Where two arms of a camera lift's scissor cross, they need a pivot. Datum: the outer face of the outer arm; distances run inward.

1. Both arms are 304 stainless, 2.5 thick, with reamed 7 mm holes. The outer one fills 0 to 2.5, the inner one 4.5 to 7.
2. A plastic washer of 7.1 bore lies between them.
3. The pivot stays fixed in the outer arm. The inner arm turns on it by about 90 degrees and must come off for service.
4. Screw heads pass by 10 inward of the datum.
5. In a hoist each pivot carries 530 N across its axis.
6. Water and grit get in, and nobody greases it daily.
7. The lift has two: 50 a year.

Stainless turning on stainless tends to gall, so the pin is 420, turned, hardened and ground, while the arm stays soft. It resists water without plating.

One end is 7.04 in diameter and presses into the outer arm. A 10 mm head, 2 high, stops it at the right depth. A square leading edge would stand 0.02 mm proud of the hole all round and scrape the soft arm, so the seat begins with a lead-in 0.5 long that rises from 6.95. Lead-in included, the seat runs 1 mm past the arm, so the arm keeps its full grip. The rest is 6.95 and leaves the inner arm 0.05 mm of play. An E-clip in a 5 mm groove keeps that arm on and comes off by hand tool. The pin ends 9.4 inward, short of the passing screw heads.

The load acts 3.25 mm from the outer arm's face. It bends the pin with 530 × 3.25 = 1.7 N m, or 52 MPa. Pressure in the inner arm's hole is 530 / (6.95 × 2.5) = 31 MPa, moderate for a joint that turns slowly and seldom.

CAD program (OpenSCAD, mm):

```openscad
/*
Centre pin. Pressed into the outer arm; an E-clip, DIN 6799, keeps the inner one.

z = 0 is the pin's inner end and z runs outward; the brief's datum lies at z = 9.4.
INNER_ARM_X and OUTER_ARM_X are the arms' inward faces, counted from the lift's middle.
*/

$fn = 96;

PRESS = 0.04;
SEAT_LEAD_IN = 0.5;  // keeps the hard seat from scraping the soft arm
PLATE_T = 2.5;
PIVOT_D = 7;
INNER_ARM_X = 55;
OUTER_ARM_X = 59.5;
CENTRE_PIN_HEAD = [10, 2];  // diameter, height
CENTRE_PIN_X = INNER_ARM_X - 2.4;
CENTRE_SEAT_X = OUTER_ARM_X - 1;
JOURNAL_D = PIVOT_D - 0.05;

edge = 0.3;  // lead-in of the ends and of the head's shoulder
groove_d = 5;
groove = [INNER_ARM_X - 0.9, INNER_ARM_X - 0.15];  // from, to

journal_r = JOURNAL_D / 2;
seat_r = (PIVOT_D + PRESS) / 2;
head_r = CENTRE_PIN_HEAD[0] / 2;
face = OUTER_ARM_X + PLATE_T;
end = face + CENTRE_PIN_HEAD[1];

// Half of the pin's section, from [radius, x] corners; CENTRE_PIN_X comes to lie on z = 0
module half_section() {
    translate([0, -CENTRE_PIN_X])
        polygon([
            [0, CENTRE_PIN_X],
            // Journal, with the E-clip's groove
            [journal_r - edge, CENTRE_PIN_X],
            [journal_r, CENTRE_PIN_X + edge],
            [journal_r, groove[0]],
            [groove_d / 2, groove[0]],
            [groove_d / 2, groove[1]],
            [journal_r, groove[1]],
            // Seat
            [journal_r, CENTRE_SEAT_X],
            [seat_r, CENTRE_SEAT_X + SEAT_LEAD_IN],
            [seat_r, face],
            // Head
            [head_r - edge, face],
            [head_r, face + edge],
            [head_r, end - edge],
            [head_r - edge, end],
            [0, end]
        ]);
}

rotate_extrude() half_section();
```
